This pinion carries a servo motor's torque to the large gear that turns a robot on its base: 33 N·m rated, 72 N·m when the holding brake closes, at up to 3,300 rpm in grease. Measured from the shaft's shoulder, the 32 mm shaft is 70 mm long, with a 10 mm key standing 3 mm proud and an M8 thread in its end, while the mating gear (module 2.5, 92 teeth, 20° pressure angle, 145 mm between centres) lies from 82 to 108 mm. The pinion goes in with the motor through a 74 mm hole whose floor is 126 mm from the shoulder, and 800 are made a year.

The centre distance settles the teeth: 2 × 145 / 2.5 - 92 = 24, with a tip diameter of 65 mm, which passes the 74 mm hole with 4.5 mm all round.

The gear runs beyond the shaft's end, so the pinion is a 110 mm sleeve. A plain 50 mm hub reaches out 80 mm, and the last 30 mm carry the teeth, 2 mm wider than the gear on each side to allow for axial tolerance. At 72 N·m the tooth force is 72 / 0.030 = 2,400 N. The keyway is broached right through, and about 7 mm of steel remains between it and the tooth roots.

It is turned from 42CrMo4 bar and hobbed; the hub is smaller than the root circle, so the hob runs out freely. The teeth are induction-hardened for wear and the bore is ground afterwards, so that they run true. A screw and end plate hold it against the shoulder.

The model, in build123d:

```python
"""J1 pinion."""

import math
from dataclasses import dataclass
from build123d import *

LEAD = 1  # lead-in of seats and spigots


@dataclass(frozen=True)
class Motor:
    """The flange's face lies on z = 0, the shaft points to +z, the sockets to +x."""
    frame: float
    flange: float
    body: float
    cap: float
    cap_long: float
    pilot: float
    circle: float
    bolt: int
    shaft: float
    shaft_long: float
    key: float
    end_screw: int
    rotor: float
    stack: float
    kw: float
    torque: float
    brake: float
    kg: float
    face_ring: float  # the bore of the O-ring in its flange
    seal: tuple  # on its shaft, in the pilot: bore, outside, width
    tapped: bool = False  # it is screwed on from the shaft's side and drawn by a thread in its flange's edge; both sockets are on its cap
    clips: tuple = ()  # the threads for cable clamps: each one's place, the way its side looks, and the way to the cables' slack


KEY_PROUD = 3
LARGE_MOTOR = Motor(170, 22, 205, 124, 65, 114.3, 200, 12, 32, 76, 10, 8, 108, 100, 7, 33, 72, 32, 125, (40, 52, 6))


@dataclass(frozen=True)
class SpurStage:
    """The motor's pinion and the centre gear on a hollow reducer's input."""
    module: float
    pinion: int
    wheel: int
    wide: float
    grip: float
    seat: float
    circle: float
    bolt: int
    pinion_long: float
    hub: float
    bearing: tuple  # bore, outside, width
    journal: float  # from the wheel's seat face to the bearing
    sleeve: tuple  # bore, outside, press seat, and its interference
    seal: tuple  # bore, outside, width

    @property
    def centres(self):
        return self.module * (self.pinion + self.wheel) / 2


BACKLASH = 0.1
J1_STAGE = SpurStage(2.5, 24, 92, 26, 17, 110, 130, 8, 110, 50, (100, 125, 13), 33, (77, 85, 88, 0.09), (85, 110, 12))
PINION_WIDER = 2  # on each side of the wheel


def outline(*corners):
    """A flat face through corners (x, y), or (x, y, radius) where they are rounded; a negative radius is a chamfer."""
    return joined(corner_runs(corners))


def corner_runs(corners):
    """Each corner as one point, or as the three points of its arc."""
    runs = []
    for k, corner in enumerate(corners):
        at = Vector(*corner[:2])
        if len(corner) < 3 or not corner[2]:
            runs.append([at])
            continue
        back, on = ((Vector(*corners[i % len(corners)][:2]) - at).normalized() for i in (k - 1, k + 1))
        if corner[2] < 0:
            runs += [[at - back * corner[2]], [at - on * corner[2]]]
            continue
        half = math.acos(back.dot(on)) / 2
        cut = corner[2] / math.tan(half)
        runs.append([at + back * cut, at + (back + on).normalized() * (corner[2] / math.sin(half) - corner[2]), at + on * cut])
    return runs


def joined(runs):
    edges = []
    for run, after in zip(runs, runs[1:] + runs[:1]):
        if len(run) == 3:
            edges.append(Edge.make_three_point_arc(*run))
        if (after[0] - run[-1]).length > 1e-6:
            edges.append(Edge.make_line(run[-1], after[0]))
    face = Face(Wire(edges))
    return face if face.normal_at().Z > 0 else -face


def profile(*corners):
    """Half a section about z, through corners (r, z)."""
    return Plane.XZ * outline(*corners)


def block(x0, x1, y0, y1, z0, z1):
    return Solid.make_box(x1 - x0, y1 - y0, z1 - z0, Plane((x0, y0, z0)))


def gear_face(module, teeth):
    """Involute teeth, 20 degrees, with a tooth on +x."""
    pitch, pressure = module * teeth / 2, math.radians(20)
    base, tip, root = pitch * math.cos(pressure), pitch + module, pitch - 1.25 * module
    involute = lambda a: math.tan(a) - a
    half = lambda r: (math.pi * module / 2 - BACKLASH) / (2 * pitch) + involute(pressure) - involute(math.acos(min(base / r, 1)))
    low = max(base, root)
    radii = [low, (low + tip) / 2 - 0.1 * module, tip]
    runs = []
    for k in range(teeth):
        at = lambda r, side: Vector(r * math.cos(math.tau * k / teeth + side * half(r)), r * math.sin(math.tau * k / teeth + side * half(r)))
        runs += [[at(root, -1)]] * (root < base) + [[at(r, -1) for r in radii], [at(r, 1) for r in radii[::-1]]] + [[at(root, 1)]] * (root < base)
    return joined(runs)


def pinion_profile(stage, motor):
    """The pinion's blank, on the motor shaft's shoulder."""
    tip, bore, teeth = stage.module * (stage.pinion / 2 + 1), motor.shaft / 2, stage.pinion_long - stage.wide - 2 * PINION_WIDER
    return [(bore, 0, -LEAD), (stage.hub / 2, 0, -0.5), (stage.hub / 2, teeth), (tip, teeth, -0.5), (tip, stage.pinion_long, -0.5), (bore, stage.pinion_long, -0.5)]


def keyway(shaft, key, z0, z1):
    """DIN 6885, in a hub."""
    return block(0, shaft / 2 + KEY_PROUD + 0.3, -key / 2, key / 2, z0, z1)


stage = J1_STAGE
motor = LARGE_MOTOR

with BuildPart() as gear:
    revolve(profile(*pinion_profile(stage, motor)), Axis.Z)
    extrude(gear_face(stage.module, stage.pinion), stage.pinion_long, mode=Mode.INTERSECT)
    add(keyway(motor.shaft, motor.key, 0, stage.pinion_long), mode=Mode.SUBTRACT)

result = gear.part
```
